Between a motor's lamination stack and its circuit board, the winding's links and ends need an insulated home. Heights are from this piece's underside, angles from the first of twelve teeth.

It slips over a 24.5 mm seat with a flat 11.75 mm from the axis, facing 45°, and rests on a shoulder. The coated stack begins at 1.95 mm. Coils 5.8 mm wide hang from each tooth, from radius 14.2 mm outward, down to 0.45 mm; their lower corners are rounded to 1.6 mm.

Four 0.6 mm solder pins drop into 0.9 mm board holes at radius 15.6 mm, at 45°, 195°, 255° and 345°. The winder wraps wire ends on them, and they are dip-soldered in place.

Links of 0.2 mm wire run round the axis at four levels and must stay clear of the rotor, which turns outside radius 19 mm. Our moulds open without slides. We build 10,000 motors a year.

The piece must insulate, hold four pins and survive a short solder dip. I mould it in PBT-GF30 over the pins, which stand in the core as inserts.

A drum 26.8 mm across fills the 1.95 mm height. Around its foot runs a flange 28.2 mm across and 1 mm thick. The 0.95 mm above the flange takes four levels of 0.2 mm wire, pulled tight against the drum and far inside the rotor. The flange stops 0.1 mm short of the coils.

Each pin sits in a lug 2.2 mm wide that reaches out midway between two teeth. At 1 mm thick, the lug passes under the coils' rounded flanks.

The bore copies the seat and its flat with about 0.15 mm of room, so the ring goes on one way only. On so short a flat it can still turn 2.7° either way, which moves the pins 0.7 mm, and their holes allow only 0.15 mm. A jig drilled like the board must therefore hold the pins true to the seat until the ring is bonded to the coated stack, before winding. The bore leaves a 1 mm wall in the drum. The underside is flat and becomes the parting face; all steps face up, so two plates suffice. At this height I leave the walls without draft.

CAD program (OpenSCAD, mm):

```openscad
// Terminal ring.

$fn = 96;

HEIGHT = 18.5;
BOARD_Z = 3.8;
BOARD_T = 1;
BOARD_TOP = BOARD_Z + BOARD_T;
HUB_T = 3.4;
HUB_Z = HEIGHT - HUB_T;
CUP_H = 8.3;
CUP_Z = HUB_Z - CUP_H;
BOND = 0.05;  // glue line
CODE_T = 0.2;
CODE_RECESS = 0.3;
CODE_Z = CUP_Z + CODE_RECESS - CODE_T;
MAGNET_H = 5.4;
MAGNET_Z = CODE_Z + CODE_T + BOND;
STATOR_BORE_D = 24.6;
FLAT_R = 11.8;
FLAT_ANGLE = 45;  // the flat carries the torque
SHEET_T = 0.35;
SHEETS = 12;
STACK_H = SHEETS * SHEET_T;
STACK_Z = MAGNET_Z + (MAGNET_H - STACK_H) / 2;
EPOXY = 0.1;  // slot insulation, fused on the stack
CARRIER_SHOULDER = 0.9;
RING_Z = BOARD_TOP + CARRIER_SHOULDER;
RING_H = STACK_Z - EPOXY - RING_Z;
RING_PLAY = 0.1;
RING_DRUM_D = 26.8;
RING_FLANGE_D = 28.2;
RING_FLANGE_T = 1;
LUG_W = 2.2;
TERMINAL_R = 15.6;
TERMINAL_D = 0.6;
TERMINAL_ANGLES = [195, 255, 345, 45];  // U, V, W and the star point, between the teeth; uneven, so that they enter the board one way only
eps = 0.01;

module stator_bore(play = 0) {
    difference() {
        circle(STATOR_BORE_D / 2 + play);
        rotate(FLAT_ANGLE)
            translate([FLAT_R + play, -STATOR_BORE_D / 2])
                square(STATOR_BORE_D);
    }
}

module lug() {
    hull() {
        circle(d = LUG_W);
        translate([TERMINAL_R, 0]) circle(d = LUG_W);
    }
}

module ring() {
    difference() {
        union() {
            linear_extrude(RING_FLANGE_T) {
                circle(d = RING_FLANGE_D);
                for (angle = TERMINAL_ANGLES)
                    rotate(angle) lug();
            }
            cylinder(d = RING_DRUM_D, h = RING_H);
        }
        translate([0, 0, -eps])
            linear_extrude(RING_H + 2 * eps)
                stator_bore(RING_PLAY);
        for (angle = TERMINAL_ANGLES)
            rotate(angle)
                translate([TERMINAL_R, 0, -eps])
                    cylinder(d = TERMINAL_D, h = RING_FLANGE_T + 2 * eps);
    }
}

ring();
```
